The mechanism under a table needs a cover across each end, one design for both, so 600 a year.

Heights count from the cover's lower edge. The table plate spans 109 to 117 mm, is 148 mm wide, and has one M4 thread in the middle of its end face at height 113. Two side panels, 147 mm apart inside and 108.5 mm high, meet the cover at its ends. Their M3 screws come in sideways through 4 mm holes, 6.5 mm behind the cover's outer face, at heights 6 and 100. The cover has to receive those screws. A 15 mm post may stand 63.5 mm to either side of the middle, its axis 11.5 mm behind the outer face. The only load is a hand's push. Technicians handle the cover bare-handed, in clean air.

A thin tray does this: 1 mm 5052 sheet, laser cut and bent twice. This alloy bends at a 1 mm inside radius without cracking.

The face is 147 mm wide, and a 13 mm flange turns back at each end. The flanges stiffen the sheet and give the side panels something to screw to. One millimetre holds no useful thread, so each flange has two 4.2 mm holes for clinch nuts, in its middle at heights 6 and 100. The flange's inner face passes the post with 1.5 mm to spare, and the nuts take up most of that.

Above the flanges a flat band, 148 mm wide, covers the table plate's edge and takes the single M4 screw. A 1 mm slit, 2.5 mm long, separates band and flange at each end, so that the bend does not tear into the band.

One screw would let the cover swing, but the side panels hold it square. The lower and upper edges, the band's ends and the flanges' free edges and tops are broken by 0.2 mm for the hands. Left sharp, the flanges' free edges, 107.5 mm long, and their tops could cut whoever lifts the cover.

CAD program (CadQuery, mm):

```python
"""End cover. Its outer face lies on y = 0; the flanges take the side covers."""

import cadquery as cq

CLEARANCE = {2.5: 2.9, 3: 3.4, 4: 4.5, 5: 5.5}
CLINCH_HOLE = 4.2
BEND_RELIEF = 2.5
BASE_T = 10
LONG_POST_H = 265
TABLE_Z, TABLE_T = BASE_T + LONG_POST_H, 8
TABLE_TOP = TABLE_Z + TABLE_T
TOP_W = 148
COVER_T, COVER_Z, COVER_W, COVER_FLANGE, COVER_THREAD = 1, 166, 147, 13, 4
COVER_EDGE_BREAK = 0.2  # brushed onto the cut edges that a hand meets
SKIRT_H = TABLE_Z - 0.5 - COVER_Z
SKIRT_SCREW_IN, SKIRT_SCREWS_Z = 6.5, (6, 100)  # from the end cover's outer face and its lower edge


def bent_angle(leg_x, leg_y, t):
    """Section of a square bend with an inside radius of t, from the middle of the cover to its flange."""
    bend = 2 * t
    return (
        cq.Workplane("XY")
        .hLineTo(leg_x - bend)
        .tangentArcPoint((leg_x, bend), relative=False)
        .vLineTo(leg_y)
        .hLineTo(leg_x - t)
        .vLineTo(bend)
        .tangentArcPoint((leg_x - bend, t), relative=False)
        .hLineTo(0)
        .close()
    )


brushed = True

height, flat = TABLE_TOP - COVER_Z, COVER_W / 2 - BEND_RELIEF * COVER_T

sheet = cq.Workplane("XY").box(2 * flat, COVER_T, height, centered=(True, False, False))
# the band over the top plate's edge
band = cq.Workplane("XY", origin=(0, 0, SKIRT_H)).box(
    TOP_W, COVER_T, height - SKIRT_H, centered=(True, False, False)
)
flange = bent_angle(COVER_W / 2, COVER_FLANGE, COVER_T).extrude(SKIRT_H - COVER_T)
if brushed:  # free edge and top; the sheet then fills the break along the face
    flange = flange.edges(">Z or (|Z and >Y)").chamfer(COVER_EDGE_BREAK)
cover = (
    flange.mirror("YZ", union=True)
    .union(sheet)
    .union(band)
)

if brushed:
    cover = cover.edges("<Z or >Z or (|Z and (<X or >X))").chamfer(COVER_EDGE_BREAK)

top_hole = (
    cq.Workplane("XZ", origin=(0, 0, height - TABLE_T / 2))
    .circle(CLEARANCE[COVER_THREAD] / 2)
    .extrude(-COVER_T)
)
clinch_holes = (
    cq.Workplane("YZ")
    .pushPoints([(SKIRT_SCREW_IN, z) for z in SKIRT_SCREWS_Z])
    .circle(CLINCH_HOLE / 2)
    .extrude(COVER_W / 2, both=True)
)

result = cover.cut(top_hole).cut(clinch_holes)
```
